This part displaces the air in a 300 microlitre pipetting head, running through a greased O-ring of 6 mm bore and 1.8 mm cord into a 6.8 mm chamber. A lead screw with an M3 stud 5 mm long drives it over 20 mm, between the motor's pilot face, which has a 6 mm hole in its middle, and the chamber's floor 59.5 mm ahead; both are hard stops and may see the motor's 90 N. Near its rear end it carries a pressed-on plastic guide ring, 6.5 mm in bore and 5.5 mm long, which slides in a 12 mm bore and is pushed rearward by a spring of up to 7.8 N. Yearly need: 800.

The stops set the length: 59.5 mm between them less 20 mm of stroke leaves 39.5 mm. The seal sets the diameter, 6 mm, ground to h6 and polished to Ra 0.2 so that it seals without wearing the ring. Stainless 303 turns well and doesn't rust in moist air.

At the rear a 9.5 mm flange, 1.5 mm thick, covers the 6 mm hole in the pilot and so makes the rear stop. It also backs the guide ring, so the spring's force doesn't rest on the press fit. Ahead of it a knurled seat of 6.56 mm holds the ring with 0.06 mm of interference.

The M3 thread is 6 mm deep for the 5 mm stud, so the piston tightens on the screw's end face. Two flats, 8 mm across, take a spanner. The front edge is tapered over 0.6 mm to enter the O-ring without cutting it.

CAD program (CadQuery, mm):

```python
"""Piston."""

import cadquery as cq

stroke_back, stroke_on = 17.6, 2.4  # the hard stops
lead_in = 0.3
pilot_high = 2
chamber_bore = (6.8, 61.5)  # its floor is the plunger's forward stop
piston_y, piston_d = pilot_high + stroke_back, 6  # 28.3 microlitres a mm
piston_length = chamber_bore[1] - stroke_on - piston_y
piston_flange_d, piston_flange_thick, piston_flats = 9.5, 1.5, 8
piston_tap = ((3, 6), (2.5, 7.5))  # M3
slider_length = 5.5
slider_bore = 6.5
slider_press = 0.06

r, seat_r, seat_end = piston_d / 2, (slider_bore + slider_press) / 2, piston_flange_thick + slider_length
piston = (
    cq.Workplane("XZ")
    .polyline([
        (0, 0), (piston_flange_d / 2, 0), (piston_flange_d / 2, piston_flange_thick), (seat_r, piston_flange_thick),
        (seat_r, seat_end - 2 * lead_in), (r, seat_end), (r, piston_length - 2 * lead_in),
        (r - lead_in, piston_length), (0, piston_length),
    ])
    .close()
    .revolve(360, (0, 0, 0), (0, 1, 0))
    .intersect(cq.Workplane("XY").rect(2 * piston_flange_d, piston_flats).extrude(piston_length))
)
for d, depth in piston_tap:
    piston = piston.cut(cq.Workplane("XY").circle(d / 2).extrude(depth))

result = piston
```
